In a robot's wrist a short 10 mm shaft takes the drive sideways, with a mitre gear inside and a spur gear outside. Design the holder for its two ball bearings, each 10 x 22 x 6 mm, so that shaft, gear and bearings go in as one unit. Distances run outward from the point where the mitre gears' axes cross. The bearings lie at 36 to 42 and 60 to 66 mm. The wrist casting has a 44 mm bore up to 58 mm, then a recess of 64.5 mm up to its face at 66, with four M3 threads on a 54 mm circle in the recess floor. Gears turn from 69 mm outward, over the screws as well. The mitre gear pushes sideways with about 70 N, 22 mm inside the first bearing's centre. It lives in grease; 300 a year.

This is a bush with a flange, turned from 7075-T6 bar. The gear loads are small, and the alloy is light and hard enough for pressed bearing seats.

The body is 43.96 mm across, a slide fit in the casting's bore. It begins at 37 mm, so the inner bearing stands 1 mm proud and the sleeve can't rub on what turns beside it. The flange, 64 mm across and 8 thick, fills the recess and ends level with the casting's face. Its four M3 heads are sunk 3.2 mm, since gears pass only 3 mm above them.

Both bearing seats are bored 21.988 mm, for a light press. Between them the bore narrows to 18.5 mm. That leaves a shoulder 1.75 mm high at each seat, which touches the outer ring alone. It also keeps the bearings' centres 24 mm apart, so the overhung mitre gear has a base to lean on.

CAD program (build123d, mm):

```python
"""Cross sleeve."""

import math
from typing import NamedTuple
from build123d import *

stock = 3  # on cast faces that are machined
lead = 0.5  # lead-in of seats and spigots
grip = 0.012  # a seat is so much under a bearing ring that has one shoulder only
slip = 0.04  # comes off a spigot or a shaft that slides in


class Mitre(NamedTuple):
    module: int
    face: float
    hub: int
    nose: float
    mounting: int  # apex to the back face
    screw: int
    screw_at: int
    shim: int  # the pack behind it, which sets the mesh
    teeth: int = 20

    @property
    def seat(self):
        """From the apex to the bearing."""
        return self.mounting + self.shim


bearings = {"6811": (55, 72, 9), "6808": (40, 52, 7), "3805": (25, 37, 10), "6903": (17, 30, 7), "3903": (17, 30, 10), "6803": (17, 26, 5), "6900": (10, 22, 6), "688": (8, 16, 5), "MR148": (8, 14, 4), "MR128": (8, 12, 3.5)}
large_mitre = Mitre(2, 8, 30, 12.8, 34, 4, 30, 2)
ear_near = -66
cross_sleeve_d, cross_flange, cross_circle = 44, (64, 8), 54
screw_sizes = {3: (0.5, 3.4, 6, 5.5, 2.5), 4: (0.7, 4.5, 7.5, 7, 3), 5: (0.8, 5.5, 9.5, 8.5, 4), 6: (1, 6.6, 11, 10, 5),
               8: (1.25, 9, 14, 13, 6), 10: (1.5, 11, 17.5, 16, 8), 12: (1.75, 13.5, 20, 18, 10)}


def top(z, x=0, y=0):
    return Plane((x, y, z), x_dir=(1, 0, 0), z_dir=(0, 0, 1))


def polar(radius, angle):
    return radius * math.cos(math.radians(angle)), radius * math.sin(math.radians(angle))


def circle(d, count, first=0):
    return [polar(d / 2, first + 360 / count * k) for k in range(count)]


middle = [(0, 0)]


class Holes(NamedTuple):
    """Drilled holes; the plane's normal points out of the metal."""
    name: str
    plane: Plane
    spots: list
    d: float
    depth: float
    through: bool = True
    thread: float = 0
    pitch: float = 0
    thread_depth: float = 0
    sink: float = 0
    sunk: float = 0
    reamed: bool = False
    flat: bool = False
    point: int = 140


class Seat(NamedTuple):
    """A round recess with a flat floor, opened from a hole of diameter cored; above: metal that stands over its plane."""
    name: str
    plane: Plane
    d: float
    depth: float
    cored: float = 0
    fit: bool = True
    above: float = 0


class Flat(NamedTuple):
    """A milled face, wide x high, or round if high is 0; hole: what is left alone in the middle."""
    name: str
    plane: Plane
    wide: float
    high: float = 0
    cutter: float = 63
    over: float = stock
    hole: float = 0


def clearance(name, plane, spots, size, depth, sunk=0):
    return Holes(name, plane, spots, screw_sizes[size][1], depth, sink=screw_sizes[size][2] * bool(sunk), sunk=sunk)


def machine(*features):
    """Cuts holes, seats and flats out of the part that is being built."""
    for f in features:
        if isinstance(f, Flat):
            with BuildSketch(f.plane) as swept:
                RectangleRounded(f.wide, f.high, f.cutter / 2 - 0.01) if f.high else Circle(f.wide / 2)
                if f.hole:
                    Circle(f.hole / 2, mode=Mode.SUBTRACT)
            extrude(swept.sketch, f.over + 0.3, dir=f.plane.z_dir, mode=Mode.SUBTRACT)
            continue
        r = f.d / 2
        if isinstance(f, Seat):
            mouth = [(r + lead, f.above + 0.3), (r + lead, 0), (r, -lead)] if f.fit else [(r, f.above + 0.3)]
            side, spots = [*mouth, (r, -f.depth), (0, -f.depth)], middle
        else:
            wide, long = (f.thread / 2, f.thread_depth) if f.thread else (f.sink / 2, f.sunk)
            point = 0 if f.through or f.flat else r / math.tan(math.radians(f.point / 2))
            if f.thread and f.through:
                side = [(wide, 0.3), (wide, -f.depth - 0.3), (0, -f.depth - 0.3)]
            else:
                end = -f.depth - 0.3 * f.through
                side = [*([(wide, 0.3), (wide, -long), (r, -long)] if wide else [(r, 0.3)]), (r, end), (0, end - point)]
            spots = f.spots
        cutter = Solid.revolve(Face(Wire.make_polygon([(a, 0, b) for a, b in [(0, side[0][1]), *side]])), 360, Axis.Z)
        add([cutter.moved(f.plane.location * Pos(x, y)) for x, y in spots], mode=Mode.SUBTRACT)


class Turned(NamedTuple):
    """A piece that is round about Z: steps of (diameter, where it ends), outside and inside, from start upward."""
    start: float
    outside: list
    inside: list = ()
    edge: float = lead


def contour(steps, start, edge, way):
    """The (radius, z) of a row of steps, with a chamfer on each edge that stands out; way is 1 outside and -1 inside."""
    points = []
    for k, (d, end) in enumerate(steps):
        r, long = d / 2, end - start
        for z, other, inward in ((start, k - 1, 1), (end, k + 1, -1)):
            drop = way * (r - steps[other][0] / 2) if 0 <= other < len(steps) else 3 * edge
            c = min(edge, drop / 2, long / 3) if d else 0
            points += [(r - way * c, z), (r, z + inward * c)][::inward] if c >= 0.15 else [(r, z)]
        start = end
    return points


def half_section(piece):
    inside = piece.inside or [(0, piece.outside[-1][1])]
    return polygon(Plane.XZ, contour(piece.outside, piece.start, piece.edge, 1) + contour(inside, piece.start, piece.edge, -1)[::-1])


def turned_piece(blank, *features):
    with BuildPart() as piece:
        revolve(half_section(blank), Axis.Z)
        machine(*features)
    return piece.part


def polygon(plane, points):
    """A face through (x, y) or (x, y, corner radius)."""
    face = Face(Wire.make_polygon([p[:2] for p in points]))
    for x, y, r in (p for p in points if len(p) > 2):
        face = face.fillet_2d(r, [face.vertices().sort_by_distance((x, y, 0))[0]])
    return plane.from_local_coords(face if face.normal_at().Z > 0 else -face)


cross_bearing = bearings["6900"]
cross_sleeve = Turned(large_mitre.seat + 1, [(cross_sleeve_d - slip, -ear_near - cross_flange[1]), (cross_flange[0], -ear_near)],
                      [(cross_bearing[1] - grip, large_mitre.seat + cross_bearing[2]), (18.5, -ear_near - cross_bearing[2]), (cross_bearing[1] - grip, -ear_near)], 0.4)
cross_sleeve_holes = clearance("screws", top(-ear_near), circle(cross_circle, 4, 45), 3, cross_flange[1], sunk=3.2)

result = turned_piece(cross_sleeve, cross_sleeve_holes)
```
